Design the pinion for a small servo motor. Heights count from the motor's mounting face. The motor's boss ends at 0.8. Its steel shaft is knurled to 2.04 mm from 1.1 to 2.7 and ends, chamfered, at 2.9. The space round the shaft is 2.4 mm in radius and closes at 3.2, except on the side of the wheel.

The pinion drives an aluminium wheel with 49 teeth of module 0.3, 20 degree pressure angle and profile shift -0.5. The wheel's axis is 9.0 mm away and its teeth lie between 1.7 and 2.5. At stall the motor gives 18.9 mN m; unloaded it turns at 21,800 rpm. The mesh is greased and sees up to 70 °C. 30,000 pieces a year. Module 0.3 is the finest hob in the shop.

Centre distance and module leave 60 teeth for the pair, so the pinion has 11. A profile shift of +0.5 matches the wheel. It also moves the tooth roots out to 1.43 mm radius, which leaves 0.43 of rim round a 2.0 bore.

The load is light: 18.9/1.65 = 11.5 N at the pitch circle. Brass C360 is enough for that. It turns and hobs quickly, and it lets the steel knurl bite as the pinion is pressed on with 0.04 of interference.

The wheel is only 0.8 wide, but the pinion is 1.9 long. It sits from 1.0 to 2.9, which gives the knurl 1.6 mm of grip, clears the motor's boss by 0.2 and covers the wheel's face with room at both ends. The tip radius of 2.1 stays inside the space. Both ends are chamfered 0.1, and the bore's chamfer helps the pinion start on the shaft.

The part in build123d (millimetres):

```python
"""Motor pinion. Its lower end is z = 0, which sits 1.0 above the motor's mounting face."""

import math
from collections import namedtuple
from build123d import *

Gear = namedtuple("Gear", "module teeth angle shift backlash addendum", defaults=[1.0])
MOTOR_PINION = Gear(0.3, 11, 20, 0.5, 0.01)
BREAK = 0.1
MOTOR_PINION_LENGTH = 1.9
MOTOR_PINION_BORE = 2.0


def polar(r, angle):
    return r * math.cos(angle), r * math.sin(angle)


def tip_r(gear):
    return gear.module * (gear.teeth / 2 + gear.addendum + gear.shift)


def root_r(gear):
    return gear.module * (gear.teeth / 2 - 1.25 + gear.shift)


def tooth_gaps(gear):
    """The gaps of an involute gear that has a tooth on +x."""
    alpha, pitch_r = math.radians(gear.angle), gear.module * gear.teeth / 2
    base_r, root, outer = pitch_r * math.cos(alpha), root_r(gear), tip_r(gear) + 0.1 * gear.module
    gap = gear.module * (math.pi / 2 - 2 * gear.shift * math.tan(alpha)) + gear.backlash
    involute = lambda a: math.tan(a) - a
    half = lambda r: gap / 2 / pitch_r - involute(alpha) + involute(math.acos(min(base_r / r, 1)))
    start = base_r if base_r > root + 0.4 * gear.module else root
    radii = [start + (outer - start) * (k / 5) ** 1.5 for k in range(6)]
    with BuildSketch() as one:
        with BuildLine():
            for side in (-1, 1):
                Spline([polar(r, side * half(r)) for r in radii])
                if start > root:
                    Line(polar(root, side * half(root)), polar(start, side * half(start)))
            ThreePointArc(polar(root, -half(root)), (root, 0), polar(root, half(root)))
            ThreePointArc(polar(outer, -half(outer)), (outer, 0), polar(outer, half(outer)))
        make_face()
        fillet(one.vertices().sort_by_distance((0, 0, 0))[:2], min(0.35 * gear.module, 0.85 * root * half(root)))
    with BuildSketch() as gaps:
        with PolarLocations(0, gear.teeth, start_angle=180 / gear.teeth):
            add(one.sketch)
    return gaps.sketch


def half_section(points):
    """A turned piece's half section through (radius, height) points."""
    with BuildSketch(Plane.XZ) as section:
        with BuildLine():
            Polyline(points, close=True)
        make_face()
    return section.sketch


def pinion_contour(gear, length, stub=None):
    """The outside of a pinion's blank, from z = 0 up. A stub is a turned-down lower end; this pinion has none."""
    tip, end = tip_r(gear), stub.end_chamfer if stub else BREAK
    start = [(stub.d / 2 - 0.2, 0), (stub.d / 2, 0.2), (stub.d / 2, stub.length), (tip, stub.length)] if stub else [(tip - BREAK, 0), (tip, BREAK)]
    return [*start, (tip, length - end), (tip - end, length)]


gear = MOTOR_PINION
length = MOTOR_PINION_LENGTH
stub = None
bore = MOTOR_PINION_BORE

r = bore / 2
with BuildPart() as part:
    revolve(half_section([(r, BREAK), (r + BREAK, 0), *pinion_contour(gear, length, stub), (r + BREAK, length), (r, length - BREAK)]), Axis.Z)
    extrude(tooth_gaps(gear), amount=length, dir=(0, 0, 1), mode=Mode.SUBTRACT)

result = part.part
```
